Front shell of the hand switch on a toy car; a back shell closes it. Datum: the lever's pivot axis and the seam between the shells.

- Lever: a disc 19.2 mm across with an arm 3.6 mm wide and 21 mm long, from 0.4 to 3.4 mm ahead of the seam. Its 3 mm pivot reaches 6.2 mm ahead. It must stop 35° to each side.
- Leaf spring: 31 x 5 x 0.22 mm, under the disc, its ends 9.75 mm below the pivot on supports 28 mm apart. They must rock and slide. It presses with up to 4.2 N.
- Circuit board: its front face is 1.6 mm behind the seam. It has holes for 2.3 x 8 mm screws 13 mm to each side, 6.8 mm down.
- Car: a cover's top lies 13.5 mm below the pivot. The deck, 24.5 mm below, has a gripping slot for a plug 28 x 5.4 mm, its rear side in line with the seam.

The child may push the arm's tip with 10 N. 50,000 a year.

The shell has to guide the lever, stop it, and carry the switch on the car. Injection moulded ABS does all three in one piece with 1.5 mm walls.

The outside is a drum of 19 mm radius, 7.3 mm deep, whose flat foot rests on the cover. The plug runs on 16 mm below it, through the cover into the deck, and its tip is pointed on all sides. With the arm at its stop, 10 N rocks the switch by 10 × (21 + 24.5 × cos 35°) = 410 N mm. Over the 28 mm plug that is 15 N at each end.

The lever's slot has flanks at 35°, parallel to the stopped arm, so the arm lies flat against them. A boss with a 3.2 mm bore guides the pivot and backs the disc.

Ledges carry the leaf's ends without clamping them; a fixed leaf would be much stiffer. Two bosses reach back through the seam to seat the board and take the screws.

The part in FreeCAD (millimetres):

```python
"""Switch case, about the lever's pivot: x across, y up, z ahead from the seam.

DECK_Z, HOOD_Z and PIVOT_Z are heights above the floor.
"""

import FreeCAD as App
import Part
from FreeCAD import Vector
from math import radians, sin, tan

WALL = 1.5
DRAFT = 1
RIB_DRAFT = 0.6
RIB = 1.2
INSIDE_R, ROOT_R = WALL / 2, 0.4  # inside corners between walls, and at the roots of ribs
LAND = 3  # straight length of a socket
PLAY, JOURNAL_PLAY = 0.25, 0.2  # running fits, and the closer one of the lever's pivot
LEAD_IN = 0.4
TONGUE_H = 5
POINT_ANGLE = 12
PILOT_D = 1.8
BOSS_D = 4.6
DECK_Z = 49.5
HOOD_Z = 60.5
PIVOT_Z = 74
DRUM_R, DRUM_CENTRE, DRUM_FOOT = 19, -7, HOOD_Z - PIVOT_Z
SWITCH_FRONT = 7.3
SWITCH_PLUG = (28, 5.4)
SWITCH_SCREWS = [(13, -6.8), (-13, -6.8)]
THROW = 35
LEVER_W = 3.6
LEVER_T = 3
LEVER_Z = 0.4
PIVOT_D = 3
SWITCH_BOARD_Z = -2.6
BOARD_T = 1
LEAF_L = 31
LEAF_W = 5
LEAF_SPAN = 28
LEAF_Y = -9.75

UP = Vector(0, 0, 1)


def lean(height, angle=DRAFT):
    """How far a drafted face moves over a height."""
    return abs(height) * tan(radians(angle))


def polygon(points):
    """A closed wire through the points."""
    return Part.makePolygon(points + points[:1])


def drafted(outline, z0, z1, angle=DRAFT):
    """The outline at true size on z0, drawn in by the draft toward z1.

    outline(inset) gives the (x, y) corners with all sides moved in by the inset.
    """
    sections = []
    for inset, z in ((0, z0), (lean(z1 - z0, angle), z1)):
        sections.append(polygon([Vector(x, y, z) for x, y in outline(inset)]))
    return Part.makeLoft(sections, True, True)


def block(size, z0, z1, at=(0, 0), angle=DRAFT):
    """A drafted box, at true size on z0."""
    def plan(inset):
        dx, dy = size[0] / 2 - inset, size[1] / 2 - inset
        return [(at[0] - dx, at[1] - dy), (at[0] + dx, at[1] - dy), (at[0] + dx, at[1] + dy), (at[0] - dx, at[1] + dy)]

    return drafted(plan, z0, z1, angle)


def rib(size, tip, root, at=(0, 0), angle=RIB_DRAFT):
    """A rib, at true size on its tip."""
    grown = [side + 2 * lean(tip - root, angle) for side in size]
    return block(grown, root, tip, at, angle)


def pocket(size, mouth, floor, at=(0, 0)):
    """A drafted room with round corners, at true size on its mouth."""
    room = block(size, mouth, floor, at)
    return room.makeFillet(INSIDE_R, [e for e in room.Edges if abs(e.CenterOfMass.z - mouth) > 1e-4])


def turned(points, at=(0, 0)):
    """A round body about z, from its (radius, z) outline."""
    face = Part.Face(polygon([Vector(r, 0, z) for r, z in points]))
    return face.revolve(Vector(0, 0, 0), UP, 360).translated(Vector(at[0], at[1], 0))


def post(d, tip, root, at=(0, 0), angle=RIB_DRAFT):
    """A drafted boss or core pin, d across at its tip."""
    return turned([(0, tip), (d / 2, tip), (d / 2 + lean(tip - root, angle), root), (0, root)], at)


def bore(d, mouth, end, at=(0, 0), lead=LEAD_IN):
    """A straight hole with a lead-in."""
    way = 1 if end > mouth else -1
    return turned([(0, mouth), (d / 2 + lead, mouth), (d / 2, mouth + way * lead), (d / 2, end), (0, end)], at)


def pilot(mouth, end, at=(0, 0)):
    """The drafted hole in which a screw cuts its thread."""
    r, way = PILOT_D / 2, 1 if end > mouth else -1
    return turned([(0, mouth), (r + 0.25, mouth), (r + 0.02, mouth + way * 0.25), (r + 0.02 - lean(end - mouth, RIB_DRAFT), end), (0, end)], at)


def drum_body(depth, inset=0):
    """One shell of the switch as a solid."""
    r, foot, corner = DRUM_R - inset, DRUM_FOOT + inset, 2.5 - inset
    h = depth - inset
    d = lean(h)
    x, y = r - corner, foot + corner  # centres of the round corners at the foot

    crown = Part.makeCone(r, r - d, h, Vector(0, DRUM_CENTRE, 0), UP, 180)
    middle = Part.Face(polygon([Vector(-r, y, 0), Vector(r, y, 0), Vector(r - d, y, h), Vector(d - r, y, h)]))
    middle = middle.extrude(Vector(0, DRUM_CENTRE - y, 0))
    sole = Part.Face(polygon([Vector(-x, y, 0), Vector(-x, foot, 0), Vector(-x, foot + d, h), Vector(-x, y, h)]))
    sole = sole.extrude(Vector(2 * x, 0, 0))
    quarter = Part.makeCone(corner, corner - d, h, Vector(0, 0, 0), UP, 90)
    right = quarter.rotated(Vector(0, 0, 0), UP, -90).translated(Vector(x, y, 0))
    left = quarter.rotated(Vector(0, 0, 0), UP, 180).translated(Vector(-x, y, 0))

    body = middle.multiFuse([crown, sole, right, left]).removeSplitter()
    return body.makeFillet(2 - inset, [e for e in body.Edges if abs(e.CenterOfMass.z - h) < 1e-4])


SWITCH_PLUG_END, PLUG_POINT = DECK_Z - TONGUE_H - PIVOT_Z, TONGUE_H - LAND
LEVER_TOP = LEVER_Z + LEVER_T + 0.05  # contact springs between lever and board press the disc against a boss at this height


def lever_slot():
    """Its ends are the lever's stops."""
    def plan(inset):
        corner = (LEVER_W / 2 + lean(LEVER_TOP, RIB_DRAFT) - inset) / sin(radians(THROW))
        near, far = PIVOT_D + 1 + inset, 16 - inset
        x_near, x_far = lean(near + corner, THROW), lean(far + corner, THROW)
        return [(-x_near, near), (x_near, near), (x_far, far), (-x_far, far)]

    return drafted(plan, 0, LEVER_TOP + PLAY, RIB_DRAFT)


board = SWITCH_BOARD_Z + BOARD_T
plug_l = DRUM_FOOT - SWITCH_PLUG_END

# the plug goes through the cover into the chassis, and is pointed on all four sides
plug = block((SWITCH_PLUG[0], plug_l + 1), 0, SWITCH_PLUG[1], (0, DRUM_FOOT + (1 - plug_l) / 2), RIB_DRAFT)
point = lean(PLUG_POINT, POINT_ANGLE)
x0 = -SWITCH_PLUG[0] / 2 - 1
for z, way in ((0, 1), (SWITCH_PLUG[1], -1)):
    y = SWITCH_PLUG_END + lean(z, RIB_DRAFT)
    wedge = Part.Face(polygon([
        Vector(x0, y + way * lean(point, RIB_DRAFT), z + way * point),
        Vector(x0, y + PLUG_POINT, z),
        Vector(x0, y - 1, z - way),
    ]))
    plug = plug.cut(wedge.extrude(Vector(-2 * x0, 0, 0)))
for x in (-1, 1):
    notch = Part.makeBox(2, 2, SWITCH_PLUG[1], Vector(-1, -1, 0)).rotated(Vector(0, 0, 0), UP, 45)
    plug = plug.cut(notch.translated(Vector(x * (SWITCH_PLUG[0] / 2 + 0.2), SWITCH_PLUG_END - 0.2, 0)))

case = drum_body(SWITCH_FRONT).fuse(plug).removeSplitter()
case = case.cut(drum_body(SWITCH_FRONT, WALL))
for x in (-1, 1):
    case = case.cut(pocket(
        (SWITCH_PLUG[0] / 2 - WALL - RIB / 2, plug_l - PLUG_POINT - 0.2), 0, SWITCH_PLUG[1] - WALL,
        (x * (SWITCH_PLUG[0] / 2 - WALL + RIB / 2) / 2, DRUM_FOOT - (plug_l - PLUG_POINT - 0.2) / 2)))

posts = [post(PIVOT_D + 3.4, LEVER_TOP, SWITCH_FRONT - 1)]
posts += [post(BOSS_D, board, SWITCH_FRONT - 1, at) for at in SWITCH_SCREWS]
case = case.multiFuse(posts).removeSplitter()
roots = [e for e in case.Edges if e.isClosed() and abs(e.CenterOfMass.z - (SWITCH_FRONT - WALL)) < 1e-4]
case = case.makeFillet(ROOT_R, roots)
case = case.cut(bore(PIVOT_D + JOURNAL_PLAY, LEVER_TOP, LEVER_TOP + LAND))

for x, y in SWITCH_SCREWS:
    side = x / abs(x)  # each end of the detent leaf rocks and slides freely on the ledge of a cored seat
    case = case.fuse(rib((3, 3.4), board, 1, (side * (LEAF_SPAN + 3) / 2, LEAF_Y + 0.3))).removeSplitter()
    case = case.fuse(rib((4, 4.4), 0, SWITCH_FRONT - WALL, (side * (LEAF_SPAN + 4) / 2, LEAF_Y - 0.3))).removeSplitter()
    case = case.cut(rib((4, 0.9), board + LEAF_W + 0.2, board, (side * (LEAF_L / 2 + 0.2 - 2), LEAF_Y + 0.45)))
    case = case.cut(rib((1.8, RIB), SWITCH_FRONT - WALL, board, (side * (LEAF_SPAN / 2 + 2.2), LEAF_Y - 1.65)))
    case = case.cut(pilot(board, SWITCH_FRONT - WALL, (x, y)))
case = case.cut(lever_slot())

result = case.removeSplitter()
Part.show(result)
```
